For a light classroom rover that steers by skidding we need 40,000 tyres a year. Each sits on a plastic rim 8 mm wide, with a seat of 50.2 mm diameter and a central rib of 55.9 × 5 mm, and must run at 60 mm diameter. Pupils fit it by hand without glue; it carries up to 1.6 N, is dragged sideways on desks and floors at every turn, and must not creep on the rim when the drive pulls with 0.05 N m.

Fitting by hand over a rib means real stretch: the lips must pass from 49 to 55.9 mm, about 14%. Silicone does that easily and grips smooth desks.

The inside copies the rim but is moulded 1.2 mm smaller on the diameter. That is about 2% of lasting stretch, which presses the tyre onto the rim and stops it creeping. The rib sits in a groove 5 mm wide, so a lip 1.5 mm wide on each side keeps the tyre from walking off in a turn.

The tread is 8 mm wide with rounded shoulders, and 160 fine grooves run across it. It is moulded at 58.9 mm, because it grows on the rim: silicone keeps its volume, and the rib stretches its groove from 54.7 to 55.9 mm, so the tread comes to √(58.9² − 54.7² + 55.9²) = 60.0 mm. Moulded at 60 mm, it would grow to about 61 mm.

The groove is an undercut, so the tyre is pressed round a loose core disc between two plates that form only the outside. Tyre and disc come out together, and the tyre is then stripped off, which stretches it less than fitting does.

CAD program (build123d, mm):

```python
"""Tyre."""

import math
from build123d import *

TYRE_D, WHEEL_W, TYRE_EDGE_R = 60, 8, 1.5
TREAD_RIBS, GROOVE_D = 160, 0.6
TYRE_STRETCH = 1.2  # the tyre is drawn as moulded, its bore so much smaller than its seat
TREAD_STRETCH = 1.1  # and its tread so much smaller than TYRE_D, to which it grows on the rim
RIM_SEAT_D = 50.2
RIM_EDGE_R = 0.3
RIM_RIB_D, RIM_RIB_W, RIM_RIB_R = 55.9, 5, 0.8
WHEEL_DRAFT = 1.5


def tan(degrees):
    return math.tan(math.radians(degrees))


def rounded(corners):
    """A face through corners (x, y, radius)."""
    with BuildSketch() as outline:
        with BuildLine():
            Polyline(*[corner[:2] for corner in corners], close=True)
        make_face()
        for x, y, r in corners:
            if r:
                fillet(outline.vertices().sort_by_distance((x, y, 0))[0], r)
    return outline.sketch


def rim_section(stretch=0):
    """The rim's seat and rib as corners (radius, z, corner radius) on the +z side, from the rib inward."""
    lean = tan(WHEEL_DRAFT)
    rib, seat = (RIM_RIB_D - stretch) / 2, (RIM_SEAT_D - stretch) / 2
    return [(rib - lean * RIM_RIB_W / 2, RIM_RIB_W / 2, RIM_RIB_R), (seat, RIM_RIB_W / 2, 0), (seat - lean * (WHEEL_W - RIM_RIB_W) / 2, WHEEL_W / 2, RIM_EDGE_R + stretch / 2)]


def both_faces(half):
    return [*half, *[(r, -z, corner) for r, z, corner in reversed(half) if z]]


with BuildPart() as tyre:
    with BuildSketch(Plane.XZ):
        add(rounded(both_faces([((RIM_RIB_D - TYRE_STRETCH) / 2, 0, 0), *rim_section(TYRE_STRETCH), ((TYRE_D - TREAD_STRETCH) / 2, WHEEL_W / 2, TYRE_EDGE_R)])))
    revolve(axis=Axis.Z)
    with PolarLocations((TYRE_D - TREAD_STRETCH) / 2, TREAD_RIBS, start_angle=180 / TREAD_RIBS):
        Cylinder(GROOVE_D / 2, WHEEL_W, mode=Mode.SUBTRACT)

result = tyre.part
```
